- Drives a rubber track from a gear motor's shaft, in soil and grit.
- Track: 60 mm pitch, measured at the middle of its 12 mm belt. Each pitch has a window 34 long and 24 wide, with rows of guide horns 25 mm apart.
- Ten pitches to a turn.
- Hub: steel, 50 mm outside and 54 long, on the same axis. The toothed part sits at its middle.
- Torque: 90 N m rated, 180 peak, in both directions.
- 40 a year.

Ten pitches of 60 mm make a pitch radius of 95.5 mm. Half the belt's thickness less gives a disc of 89.5 mm radius for the belt to lie on.

I cut it from 20 mm C45 plate by laser, since the whole shape is flat. C45 resists grit better than mild steel, but it has to be preheated before the hub is welded in. The bore is 50.3 mm for that hub.

The plate leaves 2 mm on each side in the windows. The teeth taper to 8 mm at a radius of 104, so they reach 2.5 mm through the belt. At the pitch line they are about 15 mm thick in a 34 mm window, which leaves room for mud.

Peak pull is 180 / 0.0955 = 1,885 N. Even at one tooth's tip the torque bends its root with only about 18 MPa, so wear governs. Five 34 mm holes take out 0.7 kg.

CAD program (build123d, mm):

```python
"""Sprocket."""

from build123d import *

TEETH, SPROCKET_R, TOOTH_R, ROOT_W, TIP_W = 10, 89.5, 104, 22, 8
DRIVE_HUB, WELD_PLAY = (50, 54), 0.3  # the sprocket's hub; a welded piece is this much under its laser-cut hole
PLATE_T = 20


def outline(points):
    """A face through points (x, y); a third number is the radius of an arc to that point, positive if it turns right."""
    edges = [RadiusArc(a[:2], b[:2], b[2], mode=Mode.PRIVATE).edge() if len(b) > 2 else Edge.make_line(a[:2], b) for a, b in zip(points, [*points[1:], points[0]])]
    return Face(Wire(edges))


with BuildPart() as sprocket:
    with BuildSketch():
        Circle(SPROCKET_R)
        with PolarLocations(0, TEETH):
            add(outline([(SPROCKET_R - 2, -ROOT_W / 2), (TOOTH_R, -TIP_W / 2), (TOOTH_R, TIP_W / 2), (SPROCKET_R - 2, ROOT_W / 2)]))
        with PolarLocations(57, 5):
            Circle(17, mode=Mode.SUBTRACT)
        Circle((DRIVE_HUB[0] + WELD_PLAY) / 2, mode=Mode.SUBTRACT)
    extrude(amount=PLATE_T / 2, both=True)

result = sprocket.part
```
